Carbon skid tubes under a light drone need something soft between them and the ground. Each tube gets two of these covers, one from each end; 12,000 a year in all.

- The tube is 10 mm outside. From the skid's middle, it ends at 125 mm.
- A joint at the middle reaches 22 mm to each side and 7.2 mm from the tube's axis. It must stay off the ground.
- A hard landing puts 59 N on one skid, at worst all on one cover.
- The cut tube end must not dig into turf or scratch a floor.
- It must stay on in flight without glue, and users must be able to replace it by hand.
- Light, and fit for sun, grass and grit.

Grip without glue comes from the bore: 9 mm on a 10 mm tube, so the foam stretches and holds all along its length. It still pushes on by hand.

The outside is 21 mm. That stands 3.3 mm further out than the joint, so the joint stays clear of flat ground unless a landing presses the foam in by more than that. Round the tube lie 5.5 mm of foam, or 4.3 mm in the grooves.

Whether 59 N presses it in that far hangs on the foam, which is not chosen yet. At 3.3 mm, the foam under the tube's 10 mm width is squeezed by about half on average. Without the grooves, 100 - 4 × 4 = 84 mm of the sleeve's length bears on the tube, so the foam must then carry 59 / (10 × 84) = 0.07 N/mm². Before any are moulded, choose a closed-cell, UV-stabilised foam that carries at least 0.1 N/mm² when squeezed by half.

At 105 mm long, pushed on to 25 mm from the middle, the sleeve covers the tube and runs 5 mm past its cut end. The ends are rounded by 0.8 mm. Four grooves, 4 mm wide and 1.2 mm deep, divide it into five bands.

It is foamed in a split mould round a core rod, which gives bore and grooves in one shot.

CAD program (build123d, mm):

```python
"""Skid sleeve. z = 0 is its inner end, 25 mm from the skid's middle; z runs outward along the tube."""

from build123d import *

SLEEVE_D = 21
SLEEVE_L = 105
SLEEVE_BORE = 9
SLEEVE_BANDS = 5
GROOVE_W = 4
GROOVE_DEEP = 1.2
ON_FLOOR = (Align.CENTER, Align.CENTER, Align.MIN)


def ring(outer, inner, length):
    with BuildPart() as part:
        Cylinder(outer / 2, length, align=ON_FLOOR)
        Hole(inner / 2)
    return part.part


with BuildPart() as sleeve:
    add(ring(SLEEVE_D, SLEEVE_BORE, SLEEVE_L))
    with Locations([(0, 0, k * SLEEVE_L / SLEEVE_BANDS - GROOVE_W / 2) for k in range(1, SLEEVE_BANDS)]):
        add(ring(SLEEVE_D + 2, SLEEVE_D - 2 * GROOVE_DEEP, GROOVE_W), mode=Mode.SUBTRACT)
    fillet([e for e in sleeve.edges().filter_by(GeomType.CIRCLE) if e.radius > SLEEVE_D / 2 - 0.1], 0.8)

result = sleeve.part
```
